- This part carries the wiper shaft of a car, joins it to the drive's frame and hangs on a body bolt.
- Datum: the shaft's axis is z, with z = 0 at the top of the lever under it.
- Shaft: 14 mm, in two bushes 20 across and 14 long. Washers run at z = 3.9 and 68.5. A 13.5 x 3.5 O-ring goes in from the top.
- Frame: a steel tube, 22 x 2, whose mouth is centred at (-21, -17, 24). It leaves toward -x, 6° downward, and is straight for 36 mm.
- Fixed post, parallel to the shaft: an 8 mm shank, 18 long, at (31, -11.3), entering from z = 57.5.
- Body mount: a rubber grommet centred at (80.3, 10.1, 36.5), axis parallel to z. It is 25 across and 15 high, with an 18 mm neck and a 4 mm groove, and goes in sideways.
- Water shield: a plastic tray, pushed on from the top. Its collar grips the barrel up to z = 55.5, the post holds it down, and its socket takes a dowel 6 mm across and 6 high, which stands at (-21.7, 4.7) from z = 33.5.
- Load with the blade jammed: 480 N sideways on the shaft at z = -17, about 20 N m at the tube's mouth.
- Wet, salty, -40 to 80 °C; 200,000 a year.

Five interfaces at fixed places, 200,000 times a year, suit one die casting in A380. It parts at a deck at z = 33.5, and the parting steps down to the tube's axis, so the die needs no slides.

The barrel is 26.4 mm across at the deck and tapers 1° both ways, which leaves at least 2.5 mm round the bushes. They sit at its two ends, 46 mm between centres, to keep the side load on each low. Both bores are cast undersize and reamed. A 20° cone at the top leads the O-ring in unshaved.

A 35.5 mm spigot enters the tube. Its pockets hold eight ball-shaped seats, so the tube can be dented into them and locked in every direction. Over the 29 mm from the mouth to the far row, 20 N m makes about 690 N. One pocket corner may just yield in a jam; this is to be tested.

The lug's web is 4 mm for the grommet's groove, with a throat of about 15.5 mm that the neck snaps through.

The part in CadQuery (millimetres):

```python
"""Pivot holder."""

import math
import cadquery as cq

DRAFT = 2
PIVOT_BUSH = (14, 20, 14)
PIVOT_LEAD_IN = 1.5
LEAD_IN_ANGLE = 20
WASHER_T = 1
WAVE_H = 0.9
PIVOT_COLLAR = 2
BARREL_R, BARREL_LOW, BARREL_TOP = 13.2, PIVOT_COLLAR + WAVE_H + WASHER_T, 68.5
DECK_Z, DECK_T, HEAD_TURN = 33.5, 4.5, -20
DECK_PLAN = [(-27, -7, 4), (-4, -13, 8), (38, -11, 10), (72, 22, 1.5), (57, 38, 1.5), (28, 13, 12), (-4, 13, 8), (-27, 2, 4)]
LUG_AT, LUG_R, LUG_T = (72, 37, DECK_Z + 3), 14.5, 6
DOWEL_AT, DOWEL_R = (-22, -3), 3
SPIGOT_L, SPIGOT_POCKETS, POCKET_LENGTHS = 35.5, (6, 17.5, 29), (9.3, 7.5, 7.5)
POCKET_SHIFT = 0.65  # the pockets lean with the die's pull; this centres each mouth under its dent
SPIGOT_PLAY, SPIGOT_TIP_PLAY, SPIGOT_LEAD = 0.3, 0.8, 1.2  # more play toward the tube's oval bend
SPIGOT_RIB, SPIGOT_WEB = 6.3, 3  # the dents bear on both sides of the rib
KNUCKLE_POCKET = [(-17.5, -24.5, 2), (-3.5, -24.5, 2), (-3.5, -14, 2), (-17.5, -8, 2)]
KNUCKLE_PAD, KNUCKLE_PAD_LOW = [(-18, -29, 0.5), (-5, -29, 0.5), (-5, -26.5), (-18, -26.5)], 23
POST_X, POST_SEAT = 33, 57.5
POST_BOSS_R = 8.5
POST_SHANK = 8
GROMMET_D = 25
GROMMET_NECK = 18
GROMMET_GAP = 4
TUBE_D = 22
TUBE_WALL = 2
DENTS, DENT_ANGLES, DENT_R, DENT_DEEP = SPIGOT_POCKETS[1:], (45, 135, 225, 315), 3.8, 2.5
CRIMP_GRIP = 0.02  # the tube's mouth is closed down all round on the spigot; it and the dents are this much tight
HEAD = cq.Location((0, 0, 0), (0, 0, 1), HEAD_TURN)
LUG = HEAD * cq.Location(LUG_AT, (0, 0, 1), 45)
SPIGOT = cq.Location((-21, -17, 24), (0, 1, 0), -96)  # z points out along the spigot
SHOULDER = cq.Plane((0, 0, 0), normal=(0.14, 0, 1))  # above its axis, the spigot's ends lean back for the die


def placed(body, location):
    return cq.Workplane(obj=body.val().moved(location))


def beyond(plane):
    """The space on the side that the plane's normal points to."""
    return cq.Workplane(plane).rect(200, 200).extrude(100)


def outline(corners):
    """The sketch through corners (x, y) or (x, y, radius)."""
    points = [c[:2] for c in corners]
    sketch = cq.Sketch().polygon([*points, points[0]])
    for x, y, radius in (c for c in corners if len(c) == 3):
        sketch = sketch.reset().vertices(cq.selectors.NearestToPointSelector((x, y, 0))).fillet(radius)
    return sketch.reset()


def box_plan(x0, x1, y0, y1, radius):
    return outline([(x0, y0, radius), (x1, y0, radius), (x1, y1, radius), (x0, y1, radius)])


def rounded(long, wide, radius):
    return box_plan(-long / 2, long / 2, -wide / 2, wide / 2, radius)


def turned(profile):
    """The solid of revolution about z of corners (radius, height)."""
    return cq.Workplane("XZ").placeSketch(outline(profile)).revolve(360, (0, 0, 0), (0, 1, 0))


def drafted(plan, low, widest, high, angle=DRAFT, blend=0):
    """A prism from low to high that narrows both ways from its widest height; blend rounds its narrow end."""
    body = cq.Workplane()
    for reach in (low - widest, high - widest):
        if reach:
            part = cq.Workplane(origin=(0, 0, widest)).placeSketch(plan).extrude(reach, taper=angle)
            if blend:
                part = part.faces(">Z" if reach > 0 else "<Z").edges().fillet(blend)
            body = body.union(part)
    return body


def lean(depth, angle=DRAFT):
    return abs(depth) * math.tan(math.radians(angle))


def pin(radius, root, tip, angle=DRAFT):
    """A drafted round boss or core from the height root to the height tip."""
    return turned([(0, root), (radius, root), (radius - lean(tip - root, angle), tip), (0, tip)])


def boss(radius, root, tip, blend, angle=DRAFT):
    """A drafted boss that blends into the face under it."""
    skirt = radius + blend + 0.1
    return turned([(0, root - 1), (skirt, root - 1), (skirt, root), (radius, root, blend), (radius - lean(tip - root, angle), tip),
                   (0, tip)])


def seal_mouth(bore, top, lead_in):
    """The cone on a core pin that leads an O-ring into the reamed bore; tumbling rounds its edges."""
    return pin(bore / 2 + lean(lead_in, LEAD_IN_ANGLE), top, top - 2 * lead_in, LEAD_IN_ANGLE)


def rib(profile, thick):
    """A rib along x under the profile (x, height), drafted from z = 0."""
    reach, height = profile[0][0], profile[-1][1]
    crest = thick / 2 - lean(height, 1.5)
    section = (
        cq.Workplane("YZ")
        .polyline([(-thick / 2, 0), (thick / 2, 0), (crest, height), (-crest, height)])
        .close()
        .extrude(reach + 1)
    )
    return (
        cq.Workplane("XZ")
        .polyline([(profile[-1][0], 0), (reach + 0.5, 0), *profile])
        .close()
        .extrude(thick, both=True)
        .intersect(section)
    )


def spigot():
    """Cross-shaped between its collars; each dent of the tube beds in a ball seat on both walls of its pocket and on the rib."""
    r = TUBE_D / 2 - TUBE_WALL
    root, tip = r - SPIGOT_PLAY / 2, r - SPIGOT_TIP_PLAY / 2
    stem = turned([(0, -SPIGOT_L - 3), (root, -SPIGOT_L - 3), (root, DENTS[0] - SPIGOT_L), (tip, -SPIGOT_LEAD), (tip - SPIGOT_LEAD / 2, 0),
                   (0, 0)])
    body = placed(stem.cut(beyond(SHOULDER)), SPIGOT * cq.Location((0, 0, SPIGOT_L)))
    for z, long in zip(SPIGOT_POCKETS, POCKET_LENGTHS):
        pocket = drafted(rounded(long, r, 1.2), SPIGOT_WEB / 2, r + 1.5, r + 1.5, 3, 0.6).translate((-POCKET_SHIFT, 0, 0))
        for side in (-1, 1):
            place = (SPIGOT * cq.Location((0, side * (SPIGOT_RIB + r) / 2, z))).toTuple()[0]
            body = body.cut(pocket.translate(place))
            body = body.cut(pocket.rotate((0, 0, 0), (0, 1, 0), 180).translate(place))
    for z in DENTS:
        balls = (
            cq.Workplane(origin=(0, 0, z))
            .polarArray(TUBE_D / 2 + DENT_R - DENT_DEEP, DENT_ANGLES[0], 360, len(DENT_ANGLES))
            .sphere(DENT_R + TUBE_WALL - CRIMP_GRIP)
        )
        body = body.cut(placed(balls, SPIGOT))
    return body


def make_holder_casting():
    knuckle = (  # where the spigot meets the barrel
        cq.Workplane(origin=(0, 0, -26))
        .moveTo(0, -TUBE_D / 2)
        .lineTo(18, -TUBE_D / 2 - 0.7)
        .lineTo(18, TUBE_D / 2 + 0.7)
        .lineTo(0, TUBE_D / 2)
        .threePointArc((-TUBE_D / 2, 0), (0, -TUBE_D / 2))
        .close()
        .extrude(26)
        .cut(beyond(cq.Plane((0, 0, -22), normal=(-0.3, 0, -1))))
        .cut(beyond(SHOULDER))
    )
    holder = placed(knuckle, SPIGOT).union(spigot()).cut(beyond(cq.Plane((0, 0, DECK_Z))))
    holder = holder.union(drafted(outline(KNUCKLE_PAD), KNUCKLE_PAD_LOW, DECK_Z, DECK_Z, 1))
    for end in (BARREL_LOW, BARREL_TOP):
        holder = holder.union(pin(BARREL_R, DECK_Z, end, 1))

    deck_rib = rib([(23, DECK_T - 1), (BARREL_R - 2, 11)], 3.5)
    for body in (
        drafted(outline(DECK_PLAN), DECK_Z - DECK_T, DECK_Z, DECK_Z),
        deck_rib.rotate((0, 0, 0), (1, 0, 0), 180).translate((0, 0, DECK_Z - 1)),
        boss(POST_BOSS_R, DECK_Z, POST_SEAT, 1, 1).translate((POST_X, 0, 0)),
        pin(DOWEL_R, DECK_Z, DECK_Z + 6, 4).translate((*DOWEL_AT, 0)),
    ):
        holder = holder.union(placed(body, HEAD))

    holder = holder.union(placed(pin(LUG_R, -LUG_T / 2, LUG_T / 2), LUG))
    lug_foot = drafted(box_plan(-21, -7, -9, 9, 2), DECK_Z - LUG_AT[2], DECK_Z - LUG_AT[2], LUG_T / 2, 5)
    holder = holder.union(placed(lug_foot, LUG))
    for side in (-1, 1):
        holder = holder.cut(placed(pin(GROMMET_D / 2 + 0.6, side * 10, side * GROMMET_GAP / 2, 3), LUG))
    holder = holder.cut(placed(pin(GROMMET_NECK / 2 + 0.1, -GROMMET_GAP / 2, GROMMET_GAP / 2), LUG))
    throat = GROMMET_NECK / 2 - 1.2  # the grommet snaps in here
    holder = holder.cut(placed(drafted(box_plan(0, 2 * LUG_R, -throat, throat, 1), -LUG_T / 2, LUG_T / 2, LUG_T / 2), LUG))

    holder = holder.cut(seal_mouth(PIVOT_BUSH[1], BARREL_TOP, PIVOT_LEAD_IN))
    return holder.cut(drafted(outline(KNUCKLE_POCKET), 18.5, DECK_Z, DECK_Z, 3, 1))


pivot_bore = cq.Workplane().circle(PIVOT_BUSH[1] / 2).extrude(BARREL_TOP)
post_bore = cq.Workplane().center(POST_X, 0).circle(POST_SHANK / 2).extrude(POST_SEAT)

result = make_holder_casting().cut(pivot_bore).cut(placed(post_bore, HEAD))
```
